A toy robot's upper arm is posed by hand, 90° forward and back from hanging, on either side of the body; 400,000 a year. From a datum on the shoulder axis (x outward, z up, mm), a torso in two halves closes round it with a 6.3 bore from x = -3.0 to -0.1, and inside are a room 8.1 across to x = -5.1 and stop ribs 1.5 above the axis, 3.8 fore and aft, with space to radius 5.4; a silicone ring, 4.5 by 1, gives friction. The elbow's 2.5 pin lies parallel at x = 5.6, z = -14, in a forearm slot 3.2 wide with its back wall 3.0 behind the pin and a 2.5 by 1 ring on the outer side, while a white cap, the part beyond x = 2.85 of a dome 18.6 by 10.4, is cemented on a base centred at x = 2.2, z = -2.8 that falls outward 27°; the hand may push with 0.1 N, 37 from the shoulder.

One shape can serve both sides if it is symmetrical front to back, so I keep it so and need one ABS tool, parted along that middle plane.

The shoulder peg is 6.1 mm in the 6.3 bore. Its groove has a 4.7 mm root, which leaves 0.8 mm and squeezes the ring by a fifth. The hand's push asks for 0.1 × 37 = 3.7 mN·m, which the ring's friction must exceed. A 7.8 mm flange holds the arm in the torso, and a lug on it, 3 mm wide and reaching 5.3, lies against a rib at each end of the range. A 2.4 mm core hollows the peg, so that it does not sink as it cools.

The elbow end is a tongue 3 mm thick. A recess 0.64 deep leaves the ring about 0.8 mm beside the fork. The flat stem meets the slot's back wall when the arm is straight.

A brim carries the cap, and a 1.9 mm ridge rises through it in blue.

CAD program (CadQuery, mm):

```python
"""Blue upper arm."""

import math
import cadquery as cq

WALL = 1.3
DRAFT = 0.6
SHELL_DRAFT = 1.5
CORD = 1
SQUEEZE = 0.2
GROOVE_W = 1.4
SHOULDER_RING, ELBOW_RING = 4.5, 2.5  # their inside diameters
SHOULDER_ROOT = SHOULDER_RING + SQUEEZE
SHOULDER_HOLE = SHOULDER_RING + 2 * CORD - SQUEEZE
PLAY = 0.2  # of a moulded pivot, across and along it
SHOULDER_PEG = SHOULDER_HOLE - PLAY
SHOULDER_CORE = 2.4
SHOULDER_GRIP = 3.1
SHOULDER_FLANGE = (7.8, 1.5)
SHOULDER_LUG = (1.5, 5.3)
COLLAR, RIDGE, RIDGE_W, RIDGE_END = 2.8, 0.8, 1.9, 2.6
ARM_X, TONGUE_T, STEM, EYE = 5.6, 3, 3.05, 2.95
ELBOW_PIN = ELBOW_RING
ELBOW_RECESS = (ELBOW_RING + 2 * CORD + 0.45, 0.64)
BARREL_D = 9.4

centre = (2.2, -2.8)  # x, z of the shoulder dome
slant = 27  # its base falls outward by this angle
a, b, c = 9.3, 5.2, 7.4  # half length, half width, height
out, thick = 1.3, 1.9  # how far the brim stands out, and its thickness
length = 14  # shoulder to elbow


def sin(degrees):
    return math.sin(math.radians(degrees))


def cos(degrees):
    return math.cos(math.radians(degrees))


def lens(x0, x1, z0, z1, half):
    """The outline drawn both ways from a parting plane through the origin."""
    w, h = x1 - x0, z1 - z0
    lost = 2 * half * sin(DRAFT) / cos(DRAFT)
    return (
        cq.Workplane("XZ", origin=((x0 + x1) / 2, half, (z0 + z1) / 2))
        .rect(w - lost, h - lost)
        .workplane(offset=half)
        .rect(w, h)
        .workplane(offset=half)
        .rect(w - lost, h - lost)
        .loft(ruled=True)
    )


def post(start, end, d, z=0):
    """A pin or hole of diameter d along x."""
    return cq.Workplane("YZ", origin=(start, 0, z)).circle(d / 2).extrude(end - start)


def block(x0, x1, y0, y1, z0, z1):
    return cq.Workplane("XY", origin=(x0, y0, z0)).box(x1 - x0, y1 - y0, z1 - z0, centered=False)


def place(part):
    """Its x runs down the brim, its z up through the dome."""
    return part.rotate((0, 0, 0), (0, 1, 0), slant).translate((centre[0], 0, centre[1]))


def shoulder_dome(grow, full=2.1):
    """The dome as a solid, grown by a wall: a loft through sections at even steps."""
    depth, width = c + grow, a * sin(80)

    def swell(rise):
        """How large the dome's section is at this share of its depth."""
        lean = sin(SHELL_DRAFT) * depth / b
        return max(1 - rise ** full, 0) ** (1 / full) * (1 - lean * rise)

    points = [cq.Vector(a * sin(t), b * cos(t), 0) for t in range(0, 360, 20)]
    outline = []
    for before, p, after in zip([points[-1], *points], points, [*points[1:], points[0]]):
        come, go = (p - before).normalized(), (after - p).normalized()
        side = come + go
        outline.append(p + cq.Vector(-side.y, side.x, 0) * (grow / (1 + come.dot(go))))
    outline.append(outline[0])

    rises = [r for k in range(4000) if swell(r := 1 - (1 - k / 4000) ** full) > 0.05]
    line = [(r * depth, swell(r) * width) for r in rises]
    run = [0]
    for p, q in zip(line, line[1:]):
        run.append(run[-1] + math.dist(p, q))
    count = 12
    heights = [
        max(p[0] for p, s in zip(line, run) if s <= run[-1] * k / count + 1e-9)
        for k in range(count + 1)
    ]

    way = cq.Vector(1, 0, 0)
    sections = []
    for h in heights:
        size = swell(h / depth)
        spline = cq.Edge.makeSpline(
            [cq.Vector(p.x * size, p.y * size, h) for p in outline], tangents=[way, way], scale=False
        )
        sections.append(cq.Wire.assembleEdges([spline]))
    return cq.Workplane(obj=cq.Solid.makeLoft(sections))


def shoulder_peg():
    """Journal, groove for the ring, and the flange with its lug."""
    (d, flange_t), (half, reach) = SHOULDER_FLANGE, SHOULDER_LUG
    end = -SHOULDER_GRIP - flange_t
    lug = post(end, -SHOULDER_GRIP, 2 * reach).intersect(block(end, 0, -half, half, -reach, 0))
    return (
        post(end, -SHOULDER_GRIP, d)
        .union(lug)
        .intersect(lens(end, -SHOULDER_GRIP, -9, 9, d))
        .union(post(end + 0.5, 0, SHOULDER_ROOT))
        .union(post(GROOVE_W - SHOULDER_GRIP, 1, SHOULDER_PEG))
    )


def elbow_hole():
    """For the pin, and on the outer side for its ring."""
    face = ARM_X + TONGUE_T / 2
    return post(face - TONGUE_T, face, ELBOW_PIN + PLAY, -length).union(
        post(face - ELBOW_RECESS[1], face, ELBOW_RECESS[0], -length)
    )


brim = (
    cq.Workplane("XY", origin=(0, 0, 0.1))
    .ellipse(a + out, b + out)
    .extrude(-thick - 0.2)
    .faces("|Z")
    .edges()
    .fillet(0.7)
    .intersect(lens(-20, 20, -thick, 0, 9))
)

# its upper edge is the ridge over the cap
web = (
    cq.Workplane("XZ")
    .ellipse(a + RIDGE, c + RIDGE)
    .extrude(RIDGE_W / 2, both=True)
    .cut(block(-15, 15, -9, 9, RIDGE_END - 30, RIDGE_END))
    .union(block(2 - a, a - 2, -RIDGE_W / 2, RIDGE_W / 2, -0.5, RIDGE_END + 0.5))
)

collar = lens(-0.5, COLLAR, -10, 10, 9).intersect(
    place(shoulder_dome(0.25)).translate((0.1, 0, -0.25))
)

knee = -length + BARREL_D / 2 + 0.35
below = place(block(-20, 20, -9, 9, -30, -thick / 2))
rib = below.intersect(block(ARM_X - 3.6, ARM_X + 3.6, -1.4, 1.4, knee, 0))

tongue = (
    cq.Workplane("YZ", origin=(ARM_X, 0, -length))
    .moveTo(-EYE, 0)
    .threePointArc((0, -EYE), (EYE, 0))
    .lineTo(STEM, 1)
    .lineTo(STEM, length + knee + 1.5)
    .lineTo(-STEM, length + knee + 1.5)
    .lineTo(-STEM, 1)
    .close()
    .extrude(TONGUE_T / 2, both=True)
)

core_start = -SHOULDER_GRIP - SHOULDER_FLANGE[1]
core_length = COLLAR - WALL - core_start
core = cq.Solid.makeCone(
    SHOULDER_CORE / 2,
    SHOULDER_CORE / 2 - core_length * sin(1),
    core_length,
    cq.Vector(core_start, 0, 0),
    cq.Vector(1, 0, 0),
)

upper = (
    place(brim)
    .union(place(web))
    .union(collar)
    .union(rib)
    .union(tongue)
    .intersect(lens(0, 30, -30, 30, 9))
    .union(shoulder_peg())
    .cut(elbow_hole())
    .cut(cq.Workplane(obj=core))
)

result = upper
```
